- Keeps rain and spray out of a drone's electronics tub, between its rim and a screwed-on plastic cover.
- The rim is a flat land 2.5 mm wide. Its outer edge runs 0.6 mm outside a six-sided outline with corners at (±160, −268), (±201, −206.5) and (±174, −150), rounded to 9 mm.
- On one of the drone's two tubs, the rim's side at y = −150 has two notches, 37 mm wide and 63 mm deep, centred at x = ±150. A beam 28 mm wide lies in each, its top 3 mm below the rim. Foam 4 mm thick covers the beam, and foam fills the notch beside it up to the rim.
- The cover presses with a rib about 1.4 mm wide, roughly over the middle of the land, and stops 2 mm above it.
- The cover is moulded plastic held by four screws, so it can't press hard.
- The cover comes off for service; the seal should stay on the tub.
- 0 to 45 °C, farm chemicals.
- 10,000 a year, two per drone.

Four screws in a plastic cover can't squeeze solid rubber all round a rim 400 mm wide, so this is closed-cell foam. It is 3 mm thick and is pressed to 2 mm under the rib. That third of squeeze also takes up warp in the cover.

The band is 5 mm wide on a 2.5 mm land. It overhangs by about 0.9 mm outside and 1.6 mm inside, so the narrow rib still lands on foam if cover or gasket sits a little off. The outline follows the rim in one closed ring, with no joint to leak.

Over the two notches the ring lies on foam, not metal. Above the beams, 3 mm of gasket and 4 mm of foam share a gap of 5 mm, which is a squeeze of 29%. In the 4.5 mm on each side of a beam the foam below is as deep as the notch and gives way, so the gasket is pressed least there. That is the weak spot, and a spray test should look there first.

A steel-rule die cuts it from self-adhesive sheet. The adhesive holds it on the tub when the cover is lifted.

The model, in FreeCAD:

```python
"""Cover gasket."""

import math

import FreeCAD as App
import Part
from FreeCAD import Vector


def tan(degrees):
    return math.tan(math.radians(degrees))


def polar(radius, degrees):
    return radius * math.cos(math.radians(degrees)), radius * math.sin(math.radians(degrees))


ROOT_X = 180
ROOT_Y = 238
ARM_SWEEP = 34
FRAME_FRONT, FRAME_BACK, FRAME_BACK_X, FRAME_END, FRAME_CORNER = -268, -150, 174, 38, 9
COVER_SEAL = 2
COVER_GASKET = (1.5, -3.5)
FOAM = 1.5  # a gasket of closed-cell EPDM foam is this many times as thick as its gap


def frame_outline():
    along = polar(FRAME_END, 90 - ARM_SWEEP)
    half = [(ROOT_X + (FRAME_FRONT + ROOT_Y) * tan(ARM_SWEEP), FRAME_FRONT), (ROOT_X + along[0], along[1] - ROOT_Y), (FRAME_BACK_X, FRAME_BACK)]
    return half + [(-x, y) for x, y in half[::-1]]


def frame_plan(grow):
    """The brief's six-sided outline with its rounded corners, grown all round."""
    points = [Vector(x, y, 0) for x, y in frame_outline()]
    radius = FRAME_CORNER + grow
    arcs = []
    for i, corner in enumerate(points):
        before = (corner - points[i - 1]).normalize()
        after = (points(i + 1) if callable(points) else points[(i + 1) % len(points)]) - corner
        after.normalize()
        # outward normals of the two sides that meet here
        m = Vector(before.y, -before.x, 0)
        n = Vector(after.y, -after.x, 0)
        centre = corner - (m + n) * (FRAME_CORNER / (1 + m.dot(n)))
        middle = (m + n).normalize()
        arcs.append((centre + m * radius, centre + middle * radius, centre + n * radius))
    edges = []
    for arc, following in zip(arcs, arcs[1:] + arcs[:1]):
        edges.append(Part.Arc(*arc).toShape())
        edges.append(Part.LineSegment(arc[2], following[0]).toShape())
    return Part.Face(Part.Wire(edges))


outer, inner = [frame_plan(grow).extrude(Vector(0, 0, FOAM * COVER_SEAL)) for grow in COVER_GASKET]
gasket = outer.cut(inner)

result = gasket
Part.show(result)
```
